Toy wheels in hard plastic need something in their bore that grips a steel axle, yet lets a child push the wheel on with a thumb.

- Axle: 4 mm in diameter with three flats, 1.5 mm from its axis.
- Wheel bore, measured from the wheel's mid-plane: 12.8 mm long, 7.4 mm in diameter at the ends and 7.26 mm near the middle. A ring narrows it to 6.56 mm within 0.65 mm of the mid-plane and slopes back by 1 mm.
- Four keyways, 1.4 mm wide and 0.6 mm deep, run from one end of the bore to the mid-plane. The axle enters from that end.
- Push-on force about 30 N.
- Torque up to 30 mN m if one wheel is held.
- It is fitted in the works and must stay in when the wheel is pulled off.
- 150,000 a year.

The grip has to be elastic, so the insert is TPU, moulded in one piece and snapped into the wheel. A groove round its middle drops over the bore's ring and keeps it in. Four keys along one half carry the torque. The other end has a 0.5 mm chamfer, because it goes in first and must squeeze past the ring.

The bore follows the axle's three flats, with a rib on each that presses in 0.2 mm. Ribs over all 12.8 mm would double the thumb's work. I keep them only in the last 6 mm, and the first part just guides the axle with 0.03 mm of play. A short ramp then leads onto the ribs, so the axle is already straight when the push gets hard. At the groove about 1.25 mm of wall remains over the axle's corners. A cone at the keyed end helps to find the hole.

The part in CadQuery (millimetres):

```python
"""Hub insert."""

import math
import cadquery as cq

AXLE_D, AXLE_FLAT = 4, 1.5  # over the corners; axis to flat
GRIP, GRIP_R = 0.2, 0.5  # height and radius of the rib that presses on each flat in a soft bore
SNUG = 0.02  # a side, of the rest of that bore
GRIP_L, GUIDE_PLAY = 6, 0.03  # hubs grip over this length and only guide the axle in the rest, so that a thumb (30 N) pushes it through
BARB_H, BARB_L = 0.35, 1.3  # depth of the groove that locks the insert in the wheel, and width of its floor
KEYS, KEY_W, KEY_H = 4, 1.4, 0.6  # keys on the insert
HUB_L = 12.8
INSERT_D, BORE_TAPER = 7.4, 0.07


def turned(*points):
    """A round body from its half section (radius, height)."""
    return cq.Workplane("XZ").polyline(points).close().revolve(360, (0, 0), (0, 1))


def triflat(less=0.0, z=0.0):
    """The kit's axle section: round, with three flats."""
    radius, flat = AXLE_D / 2 - less, AXLE_FLAT - less
    half = math.pi / 3 - math.acos(flat / radius)  # half the angle of each round part

    def at(angle):
        return radius * math.cos(angle), radius * math.sin(angle)

    a, b, c = (math.radians(angle) for angle in (30, 150, 270))
    return (
        cq.Workplane("XY", origin=(0, 0, z))
        .moveTo(*at(a - half))
        .threePointArc(at(a), at(a + half))
        .lineTo(*at(b - half))
        .threePointArc(at(b), at(b + half))
        .lineTo(*at(c - half))
        .threePointArc(at(c), at(c + half))
        .close()
    )


def soft_bore():
    """The axle's section, less the three ribs that grip it."""
    ribs = (
        cq.Workplane("XY")
        .polarArray(AXLE_FLAT + GRIP_R - GRIP, 90, 360, 3)
        .circle(GRIP_R)
        .extrude(HUB_L, both=True)
    )
    return triflat(SNUG).extrude(HUB_L, both=True).cut(ribs)


def guide_bore(mouth, end):
    """Frees a soft bore from its mouth to GRIP_L before its end, where a ramp leads the axle onto the ribs."""
    way = math.copysign(1, end - mouth)
    grip = end - way * GRIP_L
    sections = ((-GUIDE_PLAY, mouth), (-GUIDE_PLAY, grip - way * 0.8), (GRIP + 0.05, grip))
    return cq.Workplane(obj=cq.Solid.makeLoft([triflat(less, z).val() for less, z in sections], True))


def lead_in(z, way):
    """The cone at the mouth of a three-sided bore."""
    return turned((0, z), (AXLE_D / 2 + 0.15, z), (AXLE_FLAT - 0.3, z + way * 0.8), (0, z + way * 0.8))


def both_sides(half):
    return half + [(r, -z) for r, z in reversed(half) if z]


def hub_waist():
    """The ring in the middle of a wheel's bore, which the insert's groove snaps on."""
    r = INSERT_D / 2 - BORE_TAPER
    return [(r - BARB_H, 0), (r - BARB_H, BARB_L / 2), (r, BARB_L / 2 + BARB_H)]


r = INSERT_D / 2
keys = (
    cq.Workplane("XY", origin=(0, 0, -HUB_L / 2))
    .polarArray(r, 0, 360, KEYS)
    .rect(2 * KEY_H, KEY_W)
    .extrude(HUB_L / 2)
)

result = (
    turned(*both_sides(hub_waist() + [(r, HUB_L / 2), (0, HUB_L / 2)]))
    .faces(">Z")
    .edges()
    .chamfer(BARB_H + 0.15)
    .union(keys)
    .cut(soft_bore())
    .cut(guide_bore(-HUB_L / 2, HUB_L / 2))
    .cut(lead_in(-HUB_L / 2, 1))
)
```
